Design the first spur gear of a tiller's side drive. It takes 675 N m at 368 rpm from a shaft with six splines: 38 mm over the tops, 30.8 mm across the floors, teeth 8 mm wide. Measure along the shaft from the face of the bearing's inner ring, which your gear bears on and which is 54 mm across. The spline gaps start at that face with a round end of 4.3 mm radius. A 54 mm washer clamps the gear from the far side, at 48.25 mm; the shaft ends 1 mm short of it.

It drives a 40-tooth gear, module 5, pressure angle 20 degrees, on an axis 150 mm away, whose teeth lie from 15.25 to 48.25 mm. It runs in a closed case, above the oil bath, on oil that the lower gears carry up. 400 a year.

The centre distance settles the teeth: 2 × 150 / 5 − 40 = 20. They are 33 mm wide, to match the mate. The tooth force is 675 / 0.05 = 13.5 kN, under 300 MPa at the root by the Lewis formula, so I choose 16MnCr5, case-hardened: a hard flank over a tough core.

A 54 mm hub, 15.25 mm long, spaces the teeth from the bearing and presses on its inner ring only. The bore is 32.2 mm with six broached slots, 8.1 mm wide. At the hub's end it is opened to 39 mm for 4.5 mm, because the shaft's gaps end round there and the gear's splines would ride up on them. The other 43 mm carry the torque at about 52 MPa.

The gear is turned, broached and hobbed, then hardened. Its two clamped faces are ground afterwards, since hardening distorts them and they set how true the gear runs.

The part in CadQuery (millimetres):

```python
"""Top gear. Its teeth start at z = 0, so the bearing's face lies at z = -15.25."""

from math import acos, cos, degrees, pi, radians, sin, tan
import cadquery as cq

HALF = 745  # from the tiller's middle to the plate that carries this drive
MODULE, BACKLASH, PRESSURE = 5, 0.4, 20
TOP_TEETH = 20
GEAR_X, GEAR_W = 770, 33
SPLINE = (38, 32.2, 15.4)
SPLINES, SPLINE_W, SPLINE_ENTRY = 6, 8, 4.5
B30208 = (40, 80, 19.75, 18, 16)


def polar(r, angle):
    return r * cos(radians(angle)), r * sin(radians(angle))


def steps(z, *lengths):
    """The side of a turned piece as (r, z), from (diameter, up to z) for each length."""
    points = []
    for d, to in lengths:
        points += [(d / 2, z), (d / 2, to)]
        z = to
    return points


def turned(outside, inside):
    """The solid of revolution between two sides."""
    return cq.Workplane("XZ").polyline(outside + inside[::-1]).close().revolve(360, (0, 0, 0), (0, 1, 0))


def flank(module, teeth, backlash, start):
    """Points on one side of an involute gap on +x, from `start` modules over its root to 1 past the tips."""
    pitch, slope = module * teeth / 2, radians(PRESSURE)
    base, tip = pitch * cos(slope), pitch + module + 1
    roll = lambda r: tan(acos(base / r)) - acos(base / r)
    low = max(base, pitch - (1.25 - start) * module)
    return [polar(r, degrees((pi * module / 2 + backlash) / 2 / pitch - roll(pitch) + roll(r)))
            for r in [low + (tip - low) * (k / 5) ** 1.5 for k in range(6)]]


def tooth_gap(module, teeth, backlash):
    """The gap that a hob leaves."""
    root, side = module * (teeth / 2 - 1.25), flank(module, teeth, backlash, 0.65)
    corner = [(root + a * module, b * module) for a, b in ((0, 0.22), (0.09, 0.42), (0.25, 0.525))] + [side[0]]
    other_side = [(x, -y) for x, y in side[::-1]]
    other_corner = [(x, -y) for x, y in corner[::-1]]
    return (
        cq.Workplane("XY")
        .moveTo(*corner[0])
        .spline(corner[1:], includeCurrent=True)
        .spline(side[1:], includeCurrent=True)
        .lineTo(*other_side[0])
        .spline(other_side[1:], includeCurrent=True)
        .spline(other_corner[1:], includeCurrent=True)
        .close()
        .extrude(GEAR_W)
    )


def spur_sides(teeth, hub_x, hub_d, spline, entry=SPLINE_ENTRY):
    z = hub_x - GEAR_X
    return (steps(z, (hub_d, 0), (MODULE * (teeth + 2), GEAR_W)), steps(z, (spline[0] + 1, z + entry), (spline[1], GEAR_W)))


OUTER_CUP_X = HALF - 10
TOP_HUB_X = OUTER_CUP_X + B30208[2]
TOP_GEAR = spur_sides(TOP_TEETH, TOP_HUB_X, 54, SPLINE)

result = turned(*TOP_GEAR)

gap = tooth_gap(MODULE, TOP_TEETH, BACKLASH)
for i in range(TOP_TEETH):
    result = result.cut(gap.rotate((0, 0, 0), (0, 0, 1), i * 360 / TOP_TEETH))

# each box cuts two opposite spline grooves
grooves = cq.Workplane("XY").box(SPLINE[0] + 0.1, SPLINE_W + 0.1, 2 * GEAR_W)
for i in range(SPLINES // 2):
    result = result.cut(grooves.rotate((0, 0, 0), (0, 0, 1), 30 + i * 360 / SPLINES))
```
